A rack blanking panel's end closure: pressed 3.2 mm inward by thumb, it bends a latch spring off the rail. 600,000 a year.

Millimetres: y outward from its resting inner edge, z forward from the rails, x from the centreline.

- Panel body: end wall (stop) y -3.2; outline to match 42.4 wide, narrowing 2° a side, 31.7 high; lip to z 3.
- Product ends at y 20.7.
- Neck: 36 wide, top z 29.9; lugs to x 19.4, leaning in 2.5°, up to z 20, inner faces y 1.3, hooked 12°.
- Neck's track: 22 wide, narrowing 1° a side, roof z 27.9, mouth y 15.3, leaning in 3°, to be closed against air. Keepers reach in to x 9 at y -2.6, undersides z 12.15.
- Latch spring: face y 3.4; press below z 5, 11 N.
- Return blades: x ±15.8, outer faces y 14.9, tops z 29.5; bent 1.2 at rest.
- 100 N either way; V-0; one mould slide.

Everything here acts along one line, so a single hollow moulding can slide, press and seal. It is flame-retardant PC/ABS with 1.6 mm walls and a 2 mm end wall under the thumb. The mould parts at the sole, 0.4 mm above the panel's lip, and one slide forms the open rim and the sleeve.

A barb about 1.2 mm deep at the sole runs down each side of the rim. The sides spread as the cap goes on, then the barbs snap behind the lugs. They overlap by 1 mm at the sole but only about 0.45 mm at the lugs' tops. The 12° hook makes an outward pull draw them together.

The sleeve fills the track's mouth with about 0.2 mm of clearance a side and closes it against air. Its sides run 4 mm past the rim as prongs under the keepers, so the cap cannot tip forward.

A narrow nose stops 0.1 mm short of the latch spring, leaving it free at rest. Two ribs under the roof reach in to y 13.7 and bend the blades by the 1.2 mm asked.

The part in FreeCAD (millimetres):

```python
"""End cap."""

import FreeCAD as App
import Part
from FreeCAD import Vector
from math import cos, radians, tan


def lean(run, angle):
    return run * tan(radians(angle))


def both_sides(half):
    return [*half, *[(-x, y) for x, y in reversed(half)]]


LENGTH = 482.6
OPENING = 450
PLAY = 0.3
GLIDE = 0.15
DEPTH, TAB_H, LIP_H = 41.2, 9.5, 3
FRONT = DEPTH - TAB_H
SHELL_W, SHELL_L, EDGE_R = 42.4, 435, 1.5
WALL = 2
THIN_WALL = 1.6
ROOT_R = 0.6
LAND = 0.5
DRAFT = 2
SLIGHT_DRAFT = 1
FINE_DRAFT = 0.5
RIB_T = 1.2
TRAVEL, SOLE_Z = 3.2, LIP_H + 0.4
CAP_Y = SHELL_L / 2 - lean(SOLE_Z, DRAFT) + TRAVEL
CAP_L, CAP_X = LENGTH / 2 - CAP_Y, SHELL_W / 2 - THIN_WALL
BARB, BARB_T, BARB_ANGLE = 1.3, 1.3, 12
SLEEVE_T, SLEEVE_Y, PRONG_L, PRONG_TOP, NOSE_Z, NOSE_GAP = 1.3, 7.5, 4, 12, 4.5, 0.1
HOOD_END = 235.9
TRACK_W = 22
NECK_Z = FRONT - THIN_WALL - GLIDE
LEAF_Y = 224
WEDGE_BITE, WEDGE_DEPTH, WEDGE_ANGLE, TREAD, TREAD_ANGLE = 2.3, 2.65, 30, 1, 16
LEAF_ROOT, CREST_Y, CREST_Z = NECK_Z - WALL, OPENING / 2 + WEDGE_BITE + TREAD, -WEDGE_DEPTH - lean(TREAD, TREAD_ANGLE)
CATCH = [(LEAF_Y, lean(CREST_Y - TREAD - LEAF_Y, WEDGE_ANGLE) - WEDGE_DEPTH), (CREST_Y - TREAD, -WEDGE_DEPTH), (CREST_Y, CREST_Z)]
BLADE_X = 15.8
BLADE_Y = 235
BLADE_T = 1.5
PUSHER_Z, PUSHER_T, PRELOAD = 28, 1, 1.2


def closed_wire(points):
    return Part.makePolygon([*points, points[0]])


def across(outline):
    """A block with this side view (y, z), which runs through the whole width."""
    wire = closed_wire([Vector(-SHELL_W, y, z) for y, z in outline])
    return Part.Face(wire).extrude(Vector(2 * SHELL_W, 0, 0))


def tapered(points, run):
    """A prism on this convex outline, which narrows by the fine draft along run."""
    inset = lean(run.Length, FINE_DRAFT)
    ends = []
    for i, point in enumerate(points):
        before = (point - points[i - 1]).normalize()
        after = (points[(i + 1) % len(points)] - point).normalize()
        ends.append(point + run + (after - before) * (inset / before.cross(after).Length))
    sides = [[points[i - 1], points[i], ends[i], ends[i - 1]] for i in range(len(points))]
    faces = [Part.Face(closed_wire(outline)) for outline in [points, ends, *sides]]
    return Part.makeSolid(Part.makeShell(faces))


def barb_back(x):
    """A point of the face where barb and lug meet; it is hooked, so that a pull draws them together."""
    return x, BARB_T + lean(CAP_X - x, BARB_ANGLE)


def side_rib(outline, height, angle):
    """A barb or lug that rises from the rails and leans inward by angle, while its hooked face keeps one draft."""
    inward = lean(1, angle)
    rise = Vector(-inward, lean(1, SLIGHT_DRAFT) + lean(inward, BARB_ANGLE), 1) * height
    wire = closed_wire([Vector(x, y, 0) for x, y in outline])
    return Part.Face(wire).extrude(rise)


def leaf_y(z):
    """The leaf's outer face."""
    return LEAF_Y - lean(z - CATCH[0][1], FINE_DRAFT)


def cap_form(wall=0, end_wall=0, radius=EDGE_R):
    """The cap's outer form, or the room inside these walls; it is drafted both from the front and along the panel."""
    grow = lean(WALL, FINE_DRAFT)
    length = CAP_L + 2 * WALL
    end = CAP_L - end_wall / cos(radians(DRAFT))

    def section(y, inset):
        outline = both_sides([
            (SHELL_W / 2 + grow - wall - lean(z, DRAFT) - inset / cos(radians(DRAFT)), z)
            for z in (inset, FRONT + grow - wall - inset)
        ])
        return closed_wire([Vector(x, y, z) for x, z in outline])

    form = Part.makeLoft([section(-WALL, 0), section(length - WALL, lean(length, FINE_DRAFT))], True)
    form = form.common(across([
        (0, SOLE_Z),
        (end, SOLE_Z),
        (end - lean(DEPTH - SOLE_Z, DRAFT), DEPTH),
        (-lean(DEPTH - SOLE_Z, SLIGHT_DRAFT), DEPTH),
    ]))
    # All edges but those of the rim and the sole
    edges = [e for e in form.Edges if e.CenterOfMass.y > 1 and e.CenterOfMass.z > SOLE_Z + 1]
    form = form.makeFillet(radius, edges)
    if not wall:
        rim = min(form.Faces, key=lambda f: f.CenterOfMass.y)
        form = form.makeChamfer(LAND, sorted(rim.Edges, key=lambda e: e.CenterOfMass.z)[1:])
    return form


def sleeve():
    """A tube that slides in the neck's track and shuts it against the air; its sides run on as two prongs."""
    root, nose = CAP_L - WALL / 2, leaf_y(NOSE_Z) + NOSE_GAP - CAP_Y
    top, floor = LEAF_ROOT - GLIDE - lean(HOOD_END - CAP_Y, FINE_DRAFT), PLAY + THIN_WALL
    knee_x, top_x = (TRACK_W / 2 - GLIDE - lean(z, SLIGHT_DRAFT) for z in (SOLE_Z, top))
    crank = CAP_L - WALL - SOLE_Z + floor
    # The bore is widest at the prongs' tips
    grow = lean(root + PRONG_L, FINE_DRAFT)
    half_bore = [
        (top_x - SLEEVE_T + lean(top - z, SLIGHT_DRAFT) + grow, z + dz)
        for z, dz in ((0, 0), (top - SLEEVE_T, grow))
    ]
    # Keep the side's slope up to the raised corner
    half_bore[1] = (half_bore[1][0] - lean(grow, SLIGHT_DRAFT), half_bore[1][1])
    bore = tapered(
        [Vector(x, -PRONG_L, z) for x, z in both_sides(half_bore)],
        Vector(0, root + PRONG_L, 0),
    ).cut(across([
        (nose + PLAY, -WALL),
        (nose + PLAY, floor),
        (crank - WALL / 2, floor + lean(crank - nose, FINE_DRAFT)),
        (root, SOLE_Z + WALL),
        (root, -WALL),
    ]))
    half_tube = [(knee_x - lean(SOLE_Z, SLIGHT_DRAFT), PLAY), (knee_x, SOLE_Z), (top_x, top)]
    tube = tapered(
        [Vector(x, root, z) for x, z in both_sides(half_tube)],
        Vector(0, -root - PRONG_L, 0),
    ).cut(bore).cut(across([
        (-PRONG_L, PRONG_TOP),
        (SLEEVE_Y, PRONG_TOP + lean(PRONG_L + SLEEVE_Y, FINE_DRAFT)),
        (SLEEVE_Y, FRONT),
        (-PRONG_L, FRONT),
    ]))
    # Nose that presses the leaf
    nose_foot = floor - WALL / 2
    nose_grow = lean(root - nose, FINE_DRAFT)
    half_nose = [(RIB_T / 2 + nose_grow, z) for z in (nose_foot - nose_grow, NOSE_Z + nose_grow)]
    presser = tapered(
        [Vector(x, root, z) for x, z in both_sides(half_nose)],
        Vector(0, nose - root, 0),
    )
    # the sleeve's sloped outer end, under the sole
    heel = across([(root - SOLE_Z, 0), (root + WALL, 0), (root + WALL, SOLE_Z + WALL)])
    return tube.fuse(presser).cut(heel)


root, tip = CAP_X + PLAY, CAP_X - BARB
pusher_y = BLADE_Y + BLADE_T / 2 - lean(PUSHER_Z - WALL / 2, FINE_DRAFT) - PRELOAD - CAP_Y

# Barbs down the inside of the rim, which snap behind the neck's lugs
barb = side_rib([(tip, -WALL), (root, -WALL), barb_back(root), barb_back(tip)], FRONT, FINE_DRAFT)

# Pushers that bend the return springs
pusher_grow = lean(FRONT - PUSHER_Z, FINE_DRAFT)
half_t = PUSHER_T / 2 + pusher_grow
pusher = tapered(
    [
        Vector(BLADE_X - half_t, pusher_y - pusher_grow, FRONT),
        Vector(BLADE_X + half_t, pusher_y - pusher_grow, FRONT),
        Vector(BLADE_X + half_t, pusher_y + CAP_L + pusher_grow, FRONT),
        Vector(BLADE_X - half_t, pusher_y + CAP_L + pusher_grow, FRONT),
    ],
    Vector(0, 0, PUSHER_Z - FRONT),
)

shell = cap_form().cut(cap_form(THIN_WALL, WALL, ROOT_R))
ribs = barb.fuse(pusher)
ribs = ribs.fuse(ribs.mirror(Vector(0, 0, 0), Vector(1, 0, 0)))
cap = (
    ribs.common(cap_form(THIN_WALL / 2, WALL / 2))
    .fuse(shell)
    .fuse(sleeve())
    .removeSplitter()
)

result = cap
Part.show(result)
```
